This part holds a robot's tool head, which tips about a cross axis; distances run back from that axis, x from the middle. At 202 mm a neck joins by six M5, at x ±72 level and ±65, 35 up and down, and 6 mm dowels at (62, 17) and (−62, −17). It takes a reducer (58 body, six M4 on 68, seat x 48), a bearing stub (45 mm, four M4 on 55, seat x −50) and, at 150, a belt motor 60 square, 108 long on a 62 x 86 plate (M4 on 36 x 74, seat x 44). The head is 78 wide, though within 43 of its axis it reaches only x 32 on the right, and sweeps 103; covers on x ±55 need M4 at 105 and 22, 44 up and down, and 44.5 in front, lead clips on the left M4 at 76, 11 up and down. The neck sees 150 N m; 400 a year.

Weight here loads every joint behind it, so I take A356, sand-cast and heat-treated to T6. It is cast lying flat, with one core for the gap and one for the motor's room.

The gap is 82 mm wide and ends 108 behind the axis. That leaves the head 2 mm a side and its sweep 5 mm at the bottom. On the right a boss stands 7 mm into the gap, where the narrower part of the head still clears it by 2 mm, so the reducer's seat has 14 mm of metal behind it for the M4 threads.

The rear flange is 15 mm thick and tapped right through. At 150 N m, the two upper screws, 70 mm from the lower pair, pull 150 / 0.07 / 2 = 1.07 kN each, little for an M5.

The motor's plate sits in a recess longer than itself, so it can be drawn back to tension a belt. A slot at the right cheek's lower edge takes, 3 mm deep, the 6 mm key that sets the axis at 90°. The cutter leaves its bottom corners rounded 2.6 mm, so in a slot just 3 mm deep a square key would enter only 0.4 mm. I therefore cut it 5.6 mm deep, which still leaves 5.9 mm of metal to the reducer's recess.

The model, in FreeCAD:

```python
"""Wrist fork. y runs forward and z up; the head's cross axis, J5, lies at y = 750, z = 0."""

import math
import FreeCAD as App
import Part
from FreeCAD import Vector

WRIST_Y = 750  # from the origin to the head's cross axis
DRAFT = 1.2
LIGHT_STOCK = 2  # on the casting's machined faces
LEAD_IN = 0.6
DOWEL_SLIP = 0.02
DRILL_POINT = 140
PITCH = {3: 0.5, 4: 0.7, 5: 0.8, 6: 1, 8: 1.25, 10: 1.5, 12: 1.75, 16: 2}
ZERO_SLOT = (6, 3)
PLATE_SLOT_PITCH = (36, 74)
NECK_END, WRIST_HALF, WRIST_R, WRIST_FULLNESS = 548, 80, 50, 4.5
NECK_SCREWS = ((72, 0), (65, 35), (65, -35))
FORK_FLANGE_END, CHEEK_X, SLOT_END = 563, (41, 55), 642
J5_CENTRES = 150
J5_MOTOR_X = 44
COVER_POCKET = 38
COVER_SCREWS = ((-105, 44), (-105, -44), (-22, 44), (-22, -44), (44.5, 0))
J5_CASE_D = 58
J5_FLANGE_D = 76
J5_FLANGE_X = 48
J5_CASE_PCD = 68
TRUNNION_D = 45
TRUNNION_FLANGE = 65
TRUNNION_PCD = 55
TRUNNION_X = -50
COUPLER_AT = (674, 24)
MOUNT_REACH = 13
WAYS = {"+X": Vector(1, 0, 0), "-X": Vector(-1, 0, 0), "+Y": Vector(0, 1, 0), "-Y": Vector(0, -1, 0),
        "+Z": Vector(0, 0, 1), "-Z": Vector(0, 0, -1)}
ACROSS = {"X": (Vector(0, 1, 0), Vector(0, 0, 1)), "Y": (Vector(1, 0, 0), Vector(0, 0, 1)),
          "Z": (Vector(1, 0, 0), Vector(0, 1, 0))}


def polar(r, angle):
    return r * math.cos(math.radians(angle)), r * math.sin(math.radians(angle))


def spots(axis, centre, pairs):
    """Points across an axis: pairs are (y, z) for X, (x, z) for Y and (x, y) for Z."""
    u, v = ACROSS[axis]
    return [Vector(*centre) + u * a + v * b for a, b in pairs]


def ring(axis, centre, pcd, count, phase=0):
    return spots(axis, centre, [polar(pcd / 2, phase + 360 * k / count) for k in range(count)])


def corners(w, h):
    return [(a * w / 2, b * h / 2) for a, b in ((1, 1), (-1, 1), (-1, -1), (1, -1))]


def oblong(way, at, w, h, r=0):
    """A rectangular face across a way, with corners of r."""
    if not r:
        points = spots(way[1], at, corners(w, h))
        return Part.Face(Part.makePolygon(points + points[:1]))
    arcs = []
    for k, (a, b) in enumerate(corners(w - 2 * r, h - 2 * r)):
        turns = [polar(r, 90 * k + angle) for angle in (0, 45, 90)]
        arcs.append(spots(way[1], at, [(a + c, b + d) for c, d in turns]))
    edges = []
    for (start, mid, end), following in zip(arcs, arcs[1:] + arcs[:1]):
        edges.append(Part.Arc(start, mid, end).toShape())
        edges.append(Part.LineSegment(end, following[0]).toShape())
    return Part.Face(Part.Wire(edges))


def pull(face, way, length):
    """Extrudes a face along a way."""
    return face.extrude(WAYS[way] * length)


def drafted(xs, ys, height, taper=DRAFT):
    """A block with draft both ways from a parting plane."""
    halves = []
    for side in (1, -1):
        wires = []
        for z in (0, height):
            inset = z * math.tan(math.radians(taper))
            x1, x2, y1, y2 = xs[0] + inset, xs[1] - inset, ys[0] + inset, ys[1] - inset
            wires.append(Part.makePolygon([Vector(x, y, side * z) for x, y in
                                           ((x1, y1), (x2, y1), (x2, y2), (x1, y2), (x1, y1))]))
        halves.append(Part.makeLoft(wires, True, True))
    return halves[0].fuse(halves[1])


def turn(profile, way, at):
    """Revolves a profile of (radius, height) points about a way through a point."""
    at, u = Vector(*at), ACROSS[way[1]][0]
    points = [at + u * a + WAYS[way] * b for a, b in profile]
    return Part.Face(Part.makePolygon(points + points[:1])).revolve(at, WAYS[way], 360)


def holes(way, points, d, depth, kind, through=True):
    """Like holes, sunk from their points against a way. kind: tap or ream."""
    r, core, deep = d / 2, d, depth
    # the diameter and depth of the drill that goes first
    if kind == "tap":
        core = round(d - PITCH[d] + 0.001, 1)
        deep += 0 if through else 2 * PITCH[d]
        side = [(0, 0), (r, 0)]
    else:
        core = round(d - 0.3, 1)
        deep += 0 if through else 1
        side = [(0, 0), (r + 0.3, 0), (r, -0.3)]
    side.append((r, -depth))
    if deep > depth:
        side += [(core / 2, -depth), (core / 2, -deep)]
    side.append((0, -deep - (0 if through else core / 2 / math.tan(math.radians(DRILL_POINT / 2)))))
    return Part.makeCompound([turn(side, way, p) for p in points])


def tapped(way, points, screw, depth, through=False):
    return holes(way, points, screw, depth, "tap", through)


def bore(way, at, steps):
    """A stepped bore sunk from a point against a way: (diameter, depth) from the mouth inward; a third item marks a seat, which has a lead-in."""
    side, top = [(0, 0)], 0
    for d, depth, *seat in steps:
        side += [(d / 2 + LEAD_IN, -top), (d / 2, -top - LEAD_IN)] if seat else [(d / 2, -top)]
        side.append((d / 2, -depth))
        top = depth
    return turn(side + [(0, -top)], way, at)


def flat(way, at, size, height, r=0):
    """A milled face that looks along a way: all within its size (two sides with corners of r) is gone up to its height."""
    return pull(oblong(way, at, *size, r), way, height)


def spline(points, ways):
    """A smooth cubic curve through evenly timed points, with its end velocities given."""
    n = len(points) - 1
    slopes = [ways[0]] + [Vector()] * (n - 1) + [ways[1]]
    for _ in range(60):
        for i in range(1, n):
            slopes[i] = ((points[i + 1] - points[i - 1]) * 3 - slopes[i - 1] - slopes[i + 1]) * 0.25
    after = [p + m * (1 / 3) for p, m in zip(points, slopes)]
    before = [p - m * (1 / 3) for p, m in zip(points, slopes)]
    poles = [points[0], after[0]] + [after[i] * 2 - before[i + 1] for i in range(1, n)] + [before[n], points[n]]
    curve = Part.BSplineCurve()
    curve.buildFromPolesMultsKnots(poles, [4] + [1] * (n - 1) + [4], [float(k) for k in range(n + 1)], False, 3)
    return curve.toShape()


def wrist_section(y, half_w, half_h, fullness):
    """A section across the forearm, round at a fullness of 2 and nearly square at 6, with draft from its widest line."""
    edges, lean = [], math.tan(math.radians(2 * DRAFT)) * half_h
    for high in (half_h, -half_h):
        fine = []
        for k in range(401):
            t = k * math.pi / 400
            rise = abs(math.sin(t)) ** (2 / fullness) if 0 < k < 400 else 0
            across = math.copysign(abs(math.cos(t)) ** (2 / fullness), math.cos(t))
            fine.append(Vector((half_w - lean * rise) * across, y, high * rise))
        run = [0]
        for a, b in zip(fine, fine[1:]):
            run.append(run[-1] + (b - a).Length)
        points = [fine[0]]
        for k in range(1, 12):
            s = run[-1] * k / 12
            i = max(j for j in range(400) if run[j] <= s)
            points.append(fine[i] + (fine[i + 1] - fine[i]) * ((s - run[i]) / (run[i + 1] - run[i])))
        points.append(fine[-1])
        speed = run[-1] / 12 / math.hypot(lean, high)
        ways = [Vector(-lean, 0, way * high) * speed for way in (1, -1)]
        edges.append(spline(points, ways))
    return Part.Wire(edges)


PLATE_SIZE = (62, 86)
WRIST_HIGH = WRIST_R + 2
WRIST_SCREWS = [(side * x, z) for side in (1, -1) for x, z in NECK_SCREWS]
WRIST_DOWELS = [(side * 62, side * 17) for side in (1, -1)]
J5_MOTOR_Y = WRIST_Y - J5_CENTRES
J5_BOSS_X, J5_BOSS_R = 34, 42


def fork_form():
    half = CHEEK_X[1] + LIGHT_STOCK + 1.2
    x = -half - 1
    top, bottom = Vector(x, WRIST_Y, WRIST_R), Vector(x, WRIST_Y, -WRIST_R)
    back_top, back_bottom = Vector(x, NECK_END + 4, WRIST_R), Vector(x, NECK_END + 4, -WRIST_R)
    profile = Part.Wire([
        Part.Arc(top, Vector(x, WRIST_Y + WRIST_R, 0), bottom).toShape(),
        Part.LineSegment(bottom, back_bottom).toShape(),
        Part.LineSegment(back_bottom, back_top).toShape(),
        Part.LineSegment(back_top, top).toShape()])
    cheeks = pull(Part.Face(profile), "+X", 2 * (half + 1))
    cheeks = cheeks.common(drafted((-half, half), (NECK_END, WRIST_Y + 60), 60))
    form = pull(Part.Face(wrist_section(NECK_END - 5, WRIST_HALF, WRIST_HIGH, WRIST_FULLNESS)), "+Y", 30)
    form = form.common(drafted((-90, 90), (NECK_END - LIGHT_STOCK - 1.2, FORK_FLANGE_END + 2.5), 70))
    return form.fuse(cheeks).removeSplitter()


def fork_rooms():
    """The gap that the head swings through, with the cheeks' bores; and the motor's room, open to the neck behind for the leads."""
    gap_end = WRIST_Y + 80
    gap = pull(oblong("+Z", (0, (SLOT_END + gap_end) / 2, -WRIST_R - 10), 2 * CHEEK_X[0], gap_end - SLOT_END, 10),
               "+Z", 2 * WRIST_R + 20)
    gap = gap.cut(turn([(0, J5_BOSS_X), (J5_BOSS_R - 2, J5_BOSS_X), (J5_BOSS_R, CHEEK_X[0] + 1), (0, CHEEK_X[0] + 1)],
                       "+X", (0, WRIST_Y, 0)))
    gap = gap.multiFuse([
        Part.makeCylinder((J5_CASE_D - 6) / 2, CHEEK_X[1] + 10, Vector(0, WRIST_Y, 0), WAYS["+X"]),
        Part.makeCylinder((TRUNNION_D - 6) / 2, CHEEK_X[1] + 10, Vector(-CHEEK_X[1] - 10, WRIST_Y, 0), WAYS["+X"])])
    room = pull(oblong("+X", (-CHEEK_X[1] - 10, J5_MOTOR_Y + 1, 0), 68, 2 * COVER_POCKET, 6),
                "+X", CHEEK_X[1] + 10 + J5_MOTOR_X - 14)
    room = room.multiFuse([
        pull(oblong("+X", (0, J5_MOTOR_Y + 1, 0), 68, 63, 4), "+X", CHEEK_X[1] + 10),
        pull(oblong("+Y", (-7, NECK_END - 10, 0), 72, 2 * COVER_POCKET - 2, 14), "+Y", 35)])
    return gap.removeSplitter(), room.removeSplitter()


def cover_screws(side):
    return spots("X", (side * CHEEK_X[1], WRIST_Y, 0), COVER_SCREWS)


J5_PLATE_AT = (J5_MOTOR_X, J5_MOTOR_Y, 0)
COUPLER_SCREWS = [Vector(-CHEEK_X[1], COUPLER_AT[0], side * (COUPLER_AT[1] - MOUNT_REACH)) for side in (1, -1)]
SIDE_FLAT = (260, 130)
FORK_CUTS = dict(
    rear=flat("-Y", (0, NECK_END, 0), (2 * WRIST_HALF + 8, 2 * WRIST_HIGH + 12), 5),
    dowels=holes("-Y", spots("Y", (0, NECK_END, 0), WRIST_DOWELS), 6 + DOWEL_SLIP, 8, "ream", False),
    neck_screws=tapped("-Y", spots("Y", (0, NECK_END, 0), WRIST_SCREWS), 5, FORK_FLANGE_END - NECK_END, True),
    right=flat("+X", (CHEEK_X[1], FORK_FLANGE_END + SIDE_FLAT[0] / 2, 0), SIDE_FLAT, 27, 10),
    plate_recess=flat("+X", (J5_MOTOR_X, J5_MOTOR_Y + 1, 0), (PLATE_SIZE[0] + 7, PLATE_SIZE[1] + 1), CHEEK_X[1] - J5_MOTOR_X, 5.5),
    plate_screws=tapped("+X", spots("X", J5_PLATE_AT, corners(*PLATE_SLOT_PITCH)), 4, 9),
    reducer=bore("+X", (CHEEK_X[1], WRIST_Y, 0), [(J5_FLANGE_D + 1, CHEEK_X[1] - J5_FLANGE_X), (J5_CASE_D, CHEEK_X[1] - J5_BOSS_X + 0.5, "seat")]),
    reducer_screws=tapped("+X", ring("X", (J5_FLANGE_X, WRIST_Y, 0), J5_CASE_PCD, 6), 4, J5_FLANGE_X - J5_BOSS_X, True),
    zero_slot=flat("+X", (CHEEK_X[0] - 0.5, WRIST_Y, -WRIST_R - ZERO_SLOT[1] + 2.6), (ZERO_SLOT[0], 4 * ZERO_SLOT[1]), CHEEK_X[1] - CHEEK_X[0] + 1, 2.6),  # J5 is mastered at 90 degrees; the slot's round corners lie deeper than its square key goes
    right_cover=tapped("+X", cover_screws(1), 4, 9),
    left=flat("-X", (-CHEEK_X[1], FORK_FLANGE_END + SIDE_FLAT[0] / 2, 0), SIDE_FLAT, 27, 10),
    trunnion=bore("-X", (-CHEEK_X[1], WRIST_Y, 0), [(TRUNNION_FLANGE + 1, CHEEK_X[1] + TRUNNION_X), (TRUNNION_D, CHEEK_X[1] - CHEEK_X[0] + 0.5, "seat")]),
    trunnion_screws=tapped("-X", ring("X", (TRUNNION_X, WRIST_Y, 0), TRUNNION_PCD, 4, 45), 4, -TRUNNION_X - CHEEK_X[0], True),
    clip_screws=tapped("-X", COUPLER_SCREWS, 4, 9.5),
    left_cover=tapped("-X", cover_screws(-1), 4, 9))

fork = fork_form()
for room in fork_rooms():
    fork = fork.cut(room)
for feature in FORK_CUTS.values():
    fork = fork.cut(feature)

result = fork.removeSplitter()
Part.show(result)
```
